The cover closes an outer end of the switchboard, and it is what visitors see first: no screw may show on it. People will lean on it.

The section is 1,000 mm deep and 2,200 mm high. The frame ends 2 mm inside the section's outer face, and its posts and most of its rails reach that plane. The widest open field between them is 518 × 680 mm. The rear cover and the roof also begin 2 mm in from the outer face. They reach 999.5 mm back from the frame's front and 2,199.5 mm up from the floor, and their cut edges should be hidden.

Four upright channels, 40 mm wide, sit on the cover's back, centred 100 and 898 mm from the frame's front. They are held to the frame from inside.

It stands indoors, at up to 40 °C. We build 200 boards a year with two ends each, so 400 covers.

With the fixing channels on its back, the cover itself can stay a plain sheet, 1,000 × 2,200 mm, without a single hole. It is laser-cut from 2 mm DC01 steel and powder-coated after the channels are welded on.

It has no folded edges. A flange at the rear or the top would lie just where the rear cover and the roof begin. The flat sheet runs past their edges instead, by 0.5 mm each way, and hides them.

Its stiffness comes from what lies behind it: posts, rails and the four channels. Between posts and rails, fields of up to 518 × 680 mm have to bear a leaning person. A plate's stiffness goes with the cube of its thickness, so 1.5 mm would have only 42% of the stiffness of 2 mm. The price is weight: 1,000 × 2,200 × 2 mm of steel is 35 kg, which takes two people to lift.

The model, in CadQuery:

```python
"""End cover."""

import cadquery as cq

DEPTH = 1000
HEIGHT = 2200
SHEET = 2

result = (
    cq.Workplane("XY")
    .rect(DEPTH, HEIGHT, centered=False)
    .extrude(-SHEET)
)
```
